- Joins a servo motor to a planetary reducer in a robot's shoulder and keeps their shafts in line.
- Datum: common axis and the reducer's rear face.
- Reducer: body 70 mm in diameter, four M5 threads on a 60 mm circle in its rear face.
- Motor: front face 30 mm from the datum face, 70 mm pilot, 80 mm square frame cut to 104 mm over corners, four M6 screws on a 90 mm circle.
- Between them turns a collet 42 mm across. Its clamp screw sits 14.5 mm beside the axis and 10.5 mm from the motor face, and must be tightened from the side after assembly.
- Load: 7 N m peak reaction, and a 3.4 kg overhung motor.
- Enclosed and dry. The bay around it is 126 mm across.
- Needed: 450 a year.

Alignment is the whole job, so both 70 mm seats and their faces are turned in one chucking, the reducer's through the opening. I use 6061-T6 bar: light, quick to cut, and ample for 7 N m.

The outside follows the motor's 80 mm frame. A 3 mm lip fits over the reducer's body, and a 20 mm deep bore takes the motor's pilot at its mouth. Between them stands a 10 mm base with a 44 mm hole, which passes over the collet with 1 mm to spare all round.

The reducer's four screws sit on that base, inside the bore, so they are tightened before the motor goes on. The motor's M6 threads are in the corners, where the square section leaves metal outside the bore. A 10 mm hole through one flat lines up with the collet screw and lets its key in.

CAD program (CadQuery, mm):

```python
"""Motor adapter. z runs from the reducer's output face toward the motor: the datum, the reducer's rear face, is at z = 70, and the motor's face at z = 100. Its bores centre it on the reducer, and the servo on it."""

import cadquery as cq

PITCH = {3: 0.5, 4: 0.7, 5: 0.8, 6: 1, 8: 1.25, 10: 1.5}
TAP_DRILL = {3: 2.5, 4: 3.3, 5: 4.2, 6: 5, 8: 6.8, 10: 8.5}
CLEAR = {3: 3.4, 4: 4.5, 5: 5.5, 6: 6.6, 10: 11}
LEAD_IN = 0.5  # chamfer at bores and spigots
SERVO_80 = dict(frame=80, corner=104, pilot=70, pcd=90, screw=6, face=100)
REDUCER_BODY = 70
REDUCER_REAR_PCD = 60
COLLET_L = 13
COLLET_BACK = 4
COLLET_SCREW_AT = 14.5
ADAPTER_L, ADAPTER_BASE, ADAPTER_LIP, ADAPTER_HOLE, KEY_HOLE_D = 30, 10, 3, 44, 10


def servo_section(servo, z, length):
    section = cq.Workplane("XY", origin=(0, 0, z))
    corners = section.circle(servo["corner"] / 2).extrude(length)
    return section.rect(servo["frame"], servo["frame"]).extrude(length).intersect(corners)


def tapped(body, pcd, m, depth):
    """A blind thread at its major diameter, with the tap drill three pitches deeper."""
    for d, deep in ((m, depth), (TAP_DRILL[m], depth + 3 * PITCH[m])):
        body = (
            body.faces(">Z").workplane(origin=(0, 0, 0))
            .polarArray(pcd / 2, 45, 360, 4)
            .hole(d, deep)
        )
    return body


servo, rear = SERVO_80, SERVO_80["face"] - ADAPTER_L
adapter = (
    servo_section(servo, rear - ADAPTER_LIP, ADAPTER_L + ADAPTER_LIP)
    .faces(">Z").workplane(origin=(0, 0, 0))
    .hole(servo["pilot"], ADAPTER_L - ADAPTER_BASE)
    .faces("<Z").workplane(origin=(0, 0, 0))
    .hole(REDUCER_BODY, ADAPTER_LIP)
    .faces("<Z or >Z").edges(cq.selectors.RadiusNthSelector(0))
    .chamfer(LEAD_IN)
    .faces(">Z").workplane(origin=(0, 0, 0))
    .hole(ADAPTER_HOLE, ADAPTER_L)
    .faces(">Z").workplane(origin=(0, 0, 0))
    .polarArray(REDUCER_REAR_PCD / 2, 45, 360, 4)
    .hole(CLEAR[5], ADAPTER_L)
)
adapter = tapped(adapter, servo["pcd"], servo["screw"], 15)

# for the collet screw and its key
key_hole = (
    cq.Workplane("XZ", origin=(COLLET_SCREW_AT, 5 + 35, servo["face"] - COLLET_BACK - COLLET_L / 2))
    .circle(KEY_HOLE_D / 2)
    .extrude(20)
)

result = adapter.cut(key_hole)
```
